We need 300 a year of this insulating tube, which holds one zone's heating wire round a 320 mm bore. It fills a 450 mm length of a jacket 397 mm inside, whose seam along the top is closed only after the jacket is on. Measure y from the front end, angles from the top toward +x, and heights from the axis.

- Wire: 5 mm, up to 1,380 °C, one bent piece. 39 equal runs on radius 167, the first at 4.6°, waved 4 mm to either side. Half-round returns.
- Loose ribs: 19, every 18.46° from 18.46°. They slide in after the wire, on dovetail tails 5.7 mm wide at radius 170, 9.7 at the back and 6 high.
- Joint rings: 359.5 mm outside, entering 17.5 mm at each end.
- Leads: 10 mm rods at x +12, y 45 and x -12, y 405, in 16 mm bushes from height 190 upward.
- Probe guide: 10 mm, at -36.9°, y 225, radius 160 to 192. A fitting's stem needs 20 mm diameter above it.
- Locating pin: 10 mm, top, y 225, down to radius 185.5.

At 1,380 °C and in this space I choose vacuum-formed high-alumina fibre. A formed tube is sawn to 450 mm, then milled and drilled.

Each run gets a groove 13.5 mm wide and 6 deep behind a 6 mm slot. The waved wire is nearly 13 mm wide, so it clears the groove's sides but cannot leave through the slot. The lips are 4 mm thick, and 28.5 mm of fibre remains behind.

Where loose ribs go, the space is open from slot to slot, so the wire's leading returns can pass. A dovetail channel behind leaves 0.1 mm a face for cement.

The end sockets are 360 mm across and 17.5 deep, which lets a joint ring slide. The probe hole lies in a fixed rib, whose 12.9 mm web leaves about 1.4 mm on either side of it. Holes for guide, leads, bushes and pin are 0.2 mm over size. The pin sits at mid-length, so growth shifts both leads equally.

The part in FreeCAD (millimetres):

```python
"""Outer liner."""

from math import radians, tan

import FreeCAD as App
import Part
from FreeCAD import Vector

LENGTH, JACKET_R = 2400, 200
THIN, THICK = 1.5, 2  # the casing's two sheets
BORE_R, BODY_R = 160, JACKET_R - THIN
BAND = RING_T = 35  # a band lies half in the sockets of two liners: a stepped joint that may slide
SOCKET = BAND / 2
SOCKET_R = 180
TAIL_NECK, TAIL_W, TAIL_H = 6, 10, 6  # dovetail of a rib that slides in
DOWEL_D, DOWEL_L = 10, 16  # pins each liner to the jacket at its middle, so that growth and shrinkage shift no port or lead more than 1.5
CEMENT = 0.2  # a hole in the fibre is so much wider than what it takes
BOUNDS = (THICK + RING_T, 300, 750, 1200, 1650, 2100, LENGTH - THICK - RING_T)
SLOTS, SLOT_W = (47, 39, 39, 39, 39, 47), 6
ZONES = list(zip(BOUNDS, BOUNDS[1:], SLOTS))
FIRST_RIBS = (1, 2, 2, 2, 2, 1)  # the first rib from the top that slides in, so that all ports lie in ribs of the tube itself
RIBS = [[k * 360 / slots for k in range(first, slots, 2)] for first, slots in zip(FIRST_RIBS, SLOTS)]
WIRE_R = 167
GROOVE_W, GROOVE_H = 13.5, 6  # a T behind each slot, with lips 4 thick before it and 28.5 of fibre behind
LEAD_D = 10
POLE_X, BLOCK_PITCH = 12, 90
BUSH_D = 16
BUSH_Z = 190
LEAD_Y = BLOCK_PITCH / 2
LEADS = [(side * POLE_X, y + side * LEAD_Y) for ends in zip(BOUNDS, BOUNDS[1:]) for side, y in zip((1, -1), ends)]
DOWELS = [(front + rear) / 2 for front, rear, _ in ZONES]
PROBE_ANGLE, PROBES = -38, (270, 525, 975, 1425, 1875, 2130)
LIMIT_ANGLE, LIMITS = -54, (65, 845, 1555, 2335)
GUIDE_D = 10
NOTCH_D, NOTCH_R, NOTCH_DEPTH = 20, 162, 40  # an end zone's rib is narrower than a guide, and is cut back past it from the liner's end
WELL_D, WELL_R = 20, 192  # room in the fibre round a boss or a fitting's stem
AXIS = Vector(0, 1, 0)


def around(angle, y, radius=0):
    """A place round the axis, with its z pointing outward."""
    turn = App.Placement(Vector(0, y, 0), App.Rotation(AXIS, angle))
    return turn * App.Placement(Vector(0, 0, radius), App.Rotation())


def mirrored(half):
    return [(-x, z) for x, z in reversed(half)] + half


def disc(radius):
    return Part.Face(Part.Wire(Part.makeCircle(radius, Vector(0, 0, 0), AXIS)))


def polygon(points):
    """A face across the axis at y = 0, from its corners' x and z."""
    corners = [Vector(x, 0, z) for x, z in points]
    return Part.Face(Part.makePolygon(corners + corners[:1]))


def on_rib(angle, y):
    """The place at y on the middle of the rib that lies nearest to this angle."""
    pitch = next(360 / n for front, rear, n in ZONES if front < y < rear)
    return round(angle / pitch) * pitch, y


CONTROL_PORTS = [on_rib(PROBE_ANGLE, y) for y in PROBES]
LIMIT_PORTS = [on_rib(LIMIT_ANGLE, y) for y in LIMITS]
PORTS = CONTROL_PORTS + LIMIT_PORTS


def drilled(d, depth):
    """The room that a drill leaves: its full diameter to this depth, then its point."""
    point = d / 2 / tan(radians(118 / 2))
    room = Part.makeCylinder(d / 2, depth, Vector(0, 0, -depth))
    return room.fuse(Part.makeCone(0, d / 2, point, Vector(0, 0, -depth - point)))


def slotted_ring(slots):
    low, high = WIRE_R - GROOVE_H / 2, WIRE_R + GROOVE_H / 2
    slot = polygon(mirrored([(GROOVE_W / 2, high), (GROOVE_W / 2, low), (SLOT_W / 2, low), (SLOT_W / 2, WIRE_R - 2 * GROOVE_H)]))
    ring = disc(BODY_R).cut(disc(BORE_R))
    return ring.cut([slot.rotated(Vector(0, 0, 0), AXIS, (k + 0.5) * 360 / slots) for k in range(slots)])


def rib_room(slots):
    """All that lies between the two slots beside the top, and a dovetail behind it."""
    turn = App.Rotation(AXIS, 180 / slots)
    corner = turn.multVec(Vector(-GROOVE_W / 2, 0, WIRE_R + GROOVE_H / 2))
    middle = turn.multVec(Vector(0, 0, WIRE_R))
    return polygon(mirrored([(TAIL_W / 2, corner.z + TAIL_H), (TAIL_NECK / 2, corner.z), (corner.x, corner.z), (middle.x, middle.z)]) + [(0, 0)])


def liner_section(zone):
    ring, room = slotted_ring(SLOTS[zone]), rib_room(SLOTS[zone])
    return ring.cut([room.rotated(Vector(0, 0, 0), AXIS, angle) for angle in RIBS[zone]])


def liner_holes(zone):
    """Place, diameter and depth of a liner's holes. Those of probes and leads are stepped, and open into the bore."""
    front, rear, _ = ZONES[zone]
    through = JACKET_R - BORE_R + 2
    port = ((WELL_D, JACKET_R - WELL_R), (GUIDE_D + CEMENT, through))
    lead = ((BUSH_D + CEMENT, JACKET_R - BUSH_Z), (LEAD_D + CEMENT, through))
    return ([(around(angle, y - front, JACKET_R), *step) for angle, y in PORTS if front < y < rear for step in port]
            + [(App.Placement(Vector(x, y - front, JACKET_R), App.Rotation()), *step) for x, y in LEADS if front < y < rear for step in lead]
            + [(around(0, DOWELS[zone] - front, JACKET_R), DOWEL_D + CEMENT, DOWEL_L)])


def liner_notches(zone, end):
    """The places, at this end of a liner, of the ribs that are cut back for a guide."""
    front, rear, _ = ZONES[zone]
    return [around(angle, end, NOTCH_R) for angle, y in PORTS if front < y < rear and abs(y - front - end) < NOTCH_DEPTH]


zone = 1

front, rear, _ = ZONES[zone]
body = liner_section(zone).extrude(Vector(0, rear - front, 0))
for y in (0, rear - front - SOCKET):
    body = body.cut(Part.makeCylinder(SOCKET_R, SOCKET, Vector(0, y, 0), AXIS))
for notch in liner_notches(zone, 0) + liner_notches(zone, rear - front):
    cutter = Part.makeCylinder(NOTCH_D / 2, 2 * NOTCH_DEPTH, Vector(0, -NOTCH_DEPTH, 0), AXIS)
    body = body.cut(cutter.transformed(notch.toMatrix()))
for place, d, depth in liner_holes(zone):
    body = body.cut(drilled(d, depth).transformed(place.toMatrix()))

result = body.removeSplitter()
Part.show(result)
```
